- Closes the front of a quadcopter's electronics bay against grass and fingers, and lets cooling air in.
- Datum: top of the lower deck, on the centreline, at the line of the mounting holes. Forward is the nose.
- Decks: 35 mm apart, 3 mm thick; the upper one is 36 mm wide, the lower one wider. Each has two 2.0 mm holes, 15.4 mm either side of the centreline.
- A strap 1.8 mm thick crosses the lower deck from 2.5 to 22.5 mm forward of the holes, and must stay free.
- The camera's frame begins 23.5 mm forward.
- Three 0.9 mm wires, side by side at 1 mm pitch, pass on the centreline, 4.5 mm above the deck.
- Load: light knocks only. -10 to 40 °C.
- 1,000 a year.

With only knocks to resist, this can be a thin shell: ABS, with a 1.6 mm front and sides that thicken from 1.6 to 2.5 mm toward the rear, injection moulded face up. It reaches 19 mm forward, short of the camera's frame.

Two 3 mm posts at its rear edges fill the height between the decks. Each ends in 1.8 mm pegs that stand 2.5 mm deep in the decks' holes, so closing the top deck traps the grille without screws. The shell itself starts 3 mm above the lower deck and bridges the strap with 1.2 mm to spare.

Five slots, 2 x 22 mm at 5 mm pitch, admit air and keep fingers out. They open in the mould's own direction, as does the 7 mm wide notch for the wires. The upper and lower edges lean 3.2 degrees, because the mould's halves shut on each other there. The sides are stepped in 0.3 mm ledges rather than grooved, since grooves would not draw.

The model, in CadQuery:

```python
"""Grille. Face up: z points to the craft's nose from the two posts, y is the height over the bottom plate."""

import math
import cadquery as cq

PLATE = 3
DECK_GAP = 35
GRILLE_FRONT, GRILLE_HALF, GRILLE_WALL = -83, 15.4, 1.6
GRILLE_SLOTS, GRILLE_PITCH, GRILLE_SLOT = 5, 5, (2, 22)
GRILLE_STEPS, GRILLE_STEP = 3, 0.3  # upright steps on its sides for grooves, which would not draw
GRILLE_SHUT_OFF = 3.2  # degrees; its upper and lower edges lean, where the mould's halves shut on each other
GRILLE_POST, GRILLE_POST_D, GRILLE_PEG, GRILLE_LIFT = (-64, GRILLE_HALF), 3, 1.8, 3  # it bridges the front cargo strap
LEAD_IN = 0.3
DRAFT = 0.7
PLAY = 0.3


def lean(height):
    """What the draft takes off each side over that height."""
    return height * math.tan(math.radians(DRAFT))


def grille_prism(half, height):
    """Drafted on its sides; its upper and lower faces lean more."""
    drop = height * math.tan(math.radians(GRILLE_SHUT_OFF))
    low, high = GRILLE_LIFT, DECK_GAP - PLAY
    return (
        cq.Workplane("XY", origin=(0, (low + high) / 2, 0))
        .rect(2 * half, high - low)
        .workplane(offset=height)
        .rect(2 * (half - lean(height)), high - low - 2 * drop)
        .loft(ruled=True)
    )


def grille_block(inset):
    """The grille's outside, or with an inset the room between its walls."""
    return (
        grille_prism(GRILLE_HALF - inset, GRILLE_POST[0] - GRILLE_FRONT - inset)
        .edges(">Z and |Y")
        .fillet(GRILLE_WALL + 0.6 - inset)
    )


grille = grille_block(0)
for k in range(GRILLE_STEPS):
    grille = grille.union(grille_prism(GRILLE_HALF + (GRILLE_STEPS - k) * GRILLE_STEP, (k + 1) * GRILLE_PITCH))
grille = grille.cut(grille_block(GRILLE_WALL))

front = GRILLE_POST[0] - GRILLE_FRONT
slots = (
    cq.Workplane("XY", origin=(0, DECK_GAP - 3 - GRILLE_SLOT[1] / 2, front))
    .rarray(GRILLE_PITCH, 1, GRILLE_SLOTS, 1)
    .slot2D(GRILLE_SLOT[1], GRILLE_SLOT[0], 90)
    .extrude(-GRILLE_WALL)
)
notch = (  # notch for the camera's wires
    cq.Workplane("XY", origin=(0, GRILLE_LIFT, front))
    .rect(7, 7)
    .extrude(-GRILLE_WALL)
    .edges("|Z")
    .fillet(1.5)
)
grille = grille.cut(slots).cut(notch)

# pegged into both decks
deck = cq.Workplane(cq.Plane(origin=(0, 0, 0), xDir=(0, 0, -1), normal=(0, 1, 0)))
places = [(0, way * GRILLE_POST[1]) for way in (-1, 1)]
posts = deck.pushPoints(places).circle(GRILLE_POST_D / 2).extrude(DECK_GAP)
pegs = (
    deck.workplane(offset=0.5 - PLATE)
    .pushPoints(places)
    .circle(GRILLE_PEG / 2)
    .extrude(DECK_GAP + 2 * PLATE - 1)
)
grille = grille.union(posts).union(pegs)
grille = grille.edges("<Y or >Y").chamfer(LEAD_IN)

result = grille
```
